Behind the drawer of a rack console, a cross-member joins two side channels and takes the push of a plug-in module, 83 N forward at its connector. Datum: rack centre plane (x), front rack face (y, rearward), frame underside (z).

The channels' inner faces are at x=±219.5, with M3 screws at y=377.5 (z=25.5, 35) and y=392 (z=25.5); slides fill z=0–20 outside x=±206. A 25-pin D-sub (x=-50, z=24.9, screws 47 apart) and two M3 guide pins (x=±194, z=8) look rearward from y=399.

A cable chain reaching z=17 folds in from the front and is screwed down from below at x=-167 and -177, y=391.5, z=2; the drawer's cable tab comes back to y=375. An earth stud (x=-80, y=386) and a clip stud (x=-120, y=380), both M4, hang overhead. Ahead of y=363 only x=±209 is free, and z=42 is the ceiling. Dry indoor air; 3,000 a year.

The module pushes on a wall while the chain needs the space in front of it, so the section is a C that opens forward. I fold it from 1 mm DC01 on a brake, then clinch in nuts and studs and powder coat it, with the threads and the land round the earth stud masked, so that the earth lug meets bare steel.

The top lies at z = 41.5, the wall's rear face at y = 399. A foot 16 mm deep at the bottom stiffens the wall and carries the chain's anchor; it ends at y = 383, 8 mm behind the drawer's tab.

An open C twists when pushed below its top, so the front edge turns down in a 10 mm lip. The lip ends at z = 31.5, well above the chain. I estimate that the connector gives about 0.4 mm under 83 N, which a docking test must confirm.

End tabs drop to z = 20.5, just over the slides, and take three screws a side. The wall stops at x = ±205.5 to pass between the slides.

CAD program (OpenSCAD, mm):

```openscad
// Beam. A C-section: the chain folds into it from the front, and the module docks on its wall.

$fn = 96;
eps = 0.01;

X = [1, 0, 0];
Y = [0, 1, 0];
Z = [0, 0, 1];
SIDES = [-1, 1];
T = 1;
PCB = 1.6;
CLEAR = 3.4;
SINK = 4.8;
NUT_HOLE = 4.2;
BOARD_HOLE = 3.2;
STUD_D = 4;
TOP = 43.5;
FLOOR = 1; // the undersides of tray, beam and module keep clear of the unit below
CHANNEL_X = 219.5;
TAB_Y = 363;
SEAM_Y = 385;
SIDE_SCREW_Z = 25.5; // the nuts of these screws stand above the slides
// the beam's top and its wall
BEAM_Z = TOP - 2 * T;
DOCK_X = 205.5;
DOCK_Y = 399;
// the lip keeps the beam from twisting as the module docks
BEAM_LIP_X = 205;
BEAM_LIP_Y = 358;
BEAM_LIP = 10;
SWITCH_POST = 16;
DSUB_H = 12.6;
LINK_X = -50;
PORT_Z = FLOOR + SWITCH_POST + PCB + DSUB_H / 2;
DOCK_SCREW_X = 23.52;
SLIDE_H = 20;
TAIL_SCREW_YS = [SEAM_Y - 7.5, 490];
CHAIN_START = [-155, DOCK_Y - 7.5];
CHAIN_HOLES = [-12, -22];

SIDE_NUTS = [[TAIL_SCREW_YS[0], SIDE_SCREW_Z], [TAIL_SCREW_YS[0], 35], [SEAM_Y + 7, SIDE_SCREW_Z]];
DOCK_SCREWS = [for (s = SIDES) [LINK_X + s * DOCK_SCREW_X, PORT_Z]];
GUIDE_PINS = [for (s = SIDES) [s * 194, 8]];
EARTH_STUD = [-80, 386];
CLIP_STUD = [-120, 380];

// A box between two values on each axis.
module block(xs, ys, zs) {
    translate([xs[0], ys[0], zs[0]])
        cube([xs[1] - xs[0], ys[1] - ys[0], zs[1] - zs[0]]);
}

// A square bend and its leg. Its outside corner runs from start to end;
// the sheet comes in along out and leaves along up.
module flange(start, end, out, up, height, t = T) {
    mid = (start + end) / 2;
    along = cross(out, up);
    step = 360 / $fn;
    multmatrix([
        for (i = [0 : 2]) [out[i], up[i], along[i], mid[i]],
        [0, 0, 0, 1]
    ])
        linear_extrude(height = norm(end - start), center = true)
            polygon(concat(
                [[-2 * t - eps, t], [-2 * t - eps, 0]],
                [for (a = [-90 : step : 0]) 2 * t * [cos(a) - 1, sin(a) + 1]],
                [[0, height], [-t, height]],
                [for (a = [0 : step : 90]) t * [cos(a) - 2, 2 - sin(a)]]
            ));
}

module sheet() {
    half = CHANNEL_X - 2 * T;
    y0 = TAB_Y + 1;
    y1 = DOCK_Y - 2 * T;

    block([-half, half], [y0, y1], [BEAM_Z - T, BEAM_Z]);
    for (s = SIDES)
        flange([s * CHANNEL_X, y0, BEAM_Z], [s * CHANNEL_X, y1, BEAM_Z], s * X, -Z, BEAM_Z - SLIDE_H - 0.5);

    flange([-DOCK_X, DOCK_Y, BEAM_Z], [DOCK_X, DOCK_Y, BEAM_Z], Y, -Z, BEAM_Z - FLOOR - 2 * T);
    flange([-DOCK_X, DOCK_Y, FLOOR], [DOCK_X, DOCK_Y, FLOOR], -Z, -Y, 16);
    block([-BEAM_LIP_X, BEAM_LIP_X], [BEAM_LIP_Y + 2 * T, y0 + eps], [BEAM_Z - T, BEAM_Z]);
    flange([-BEAM_LIP_X, BEAM_LIP_Y, BEAM_Z], [BEAM_LIP_X, BEAM_LIP_Y, BEAM_Z], -Y, -Z, BEAM_LIP);
}

// The outline of a D-sub shell
module d_shape(w = 42, h = 10.6, angle = 80, r = 2) {
    inset = h / tan(angle);
    offset(r = r) offset(delta = -r)
        polygon([
            [-w / 2 + inset, -h / 2],
            [w / 2 - inset, -h / 2],
            [w / 2, h / 2],
            [-w / 2, h / 2]
        ]);
}

module holes(points, d) {
    for (p = points) translate(p) circle(d = d);
}

module wall_holes() {
    translate([0, DOCK_Y + eps, 0])
        rotate([90, 0, 0])
            linear_extrude(height = T + 2 * eps) {
                translate([LINK_X, PORT_Z]) d_shape();
                holes(GUIDE_PINS, NUT_HOLE);
                holes(DOCK_SCREWS, BOARD_HOLE);
            }
}

module side_nuts() {
    rotate([90, 0, 90])
        linear_extrude(height = 2 * (CHANNEL_X + T), center = true)
            holes(SIDE_NUTS, NUT_HOLE);
}

module studs() {
    translate([0, 0, BEAM_Z - T - eps])
        linear_extrude(height = T + 2 * eps)
            holes([EARTH_STUD, CLIP_STUD], STUD_D);
}

// Countersunk from the underside
module chain_holes() {
    for (x = CHAIN_HOLES)
        translate([CHAIN_START[0] + x, CHAIN_START[1], FLOOR]) {
            cylinder(h = 3, d = CLEAR);
            translate([0, 0, -eps])
                cylinder(h = SINK / 2 + eps, r1 = SINK / 2 + eps, r2 = 0);
        }
}

module beam() {
    difference() {
        sheet();
        wall_holes();
        side_nuts();
        studs();
        chain_holes();
    }
}

beam();
```
